- Job: clamp the bearing shield of a small motor on a shoulder inside its housing, with 4 kN, for life.
- Datum: the rear face of the shield's rim; lengths run rearward.
- Housing: aluminium, internal thread M54 x 1 from 0 to 4.5 mm.
- Shield: aluminium, rim 52.76 mm across, broken by three notches, 21 mm wide in all. Its centre stands out behind the rim, up to 49.4 mm across, and must pass through this part.
- A brake is mounted later and begins at 5.5 mm.
- Tightening: 35 Nm, from the rear, down a 54.2 mm bore.
- Temperature: up to about 100 °C, without losing the clamp.
- Quantity: 8,000 a year.

Housing and shield are aluminium, so a steel nut would expand less than they do. I use 6061-T6, which follows them, and anodise it because bare aluminium threads gall.

Turning from tube wastes little and cuts bearing face, bore and thread in one chucking, so the face stands square to the thread. The 50 mm bore passes the shield's centre with 0.3 mm all round. The bearing ring that remains, 50 to 52.76 mm less the notches, has about 190 mm², so 4 kN presses with 21 MPa.

It is 4.5 mm long, as long as the thread, and stays 1 mm clear of the brake. Down a deep bore only a tube spanner reaches it, so the rear face has four slots, 3 mm wide and 1.5 mm deep. At 35 Nm each takes 35,000 / 26 / 4 = 337 N on 3 mm², or 112 MPa, well below yield. A 0.6 mm chamfer starts the fine thread. Nothing in the nut's shape keeps it from working loose, so its thread is wetted with a thread lock that stands 100 °C before it is screwed in.

The part in CadQuery (millimetres):

```python
"""Ring nut."""

import cadquery as cq

NUT_D = 54
NUT_ID = 50
NUT_L = 4.5
NUT_LEAD_IN = 0.6
NUT_SLOTS, NUT_SLOT_W, NUT_SLOT_DEPTH = 4, 3, 1.5

nut = (
    cq.Workplane("XY")
    .circle(NUT_D / 2)
    .circle(NUT_ID / 2)
    .extrude(NUT_L)
    .faces("<Z")
    .edges(cq.selectors.RadiusNthSelector(-1))
    .chamfer(NUT_LEAD_IN)
)
nut = (
    nut.faces(">Z")
    .workplane(origin=(0, 0, NUT_L))
    .polarArray(NUT_D / 2, 0, 360, NUT_SLOTS)
    .rect(2 * (NUT_D - NUT_ID), NUT_SLOT_W)  # for a tube spanner
    .cutBlind(-NUT_SLOT_DEPTH)
)

result = nut
```
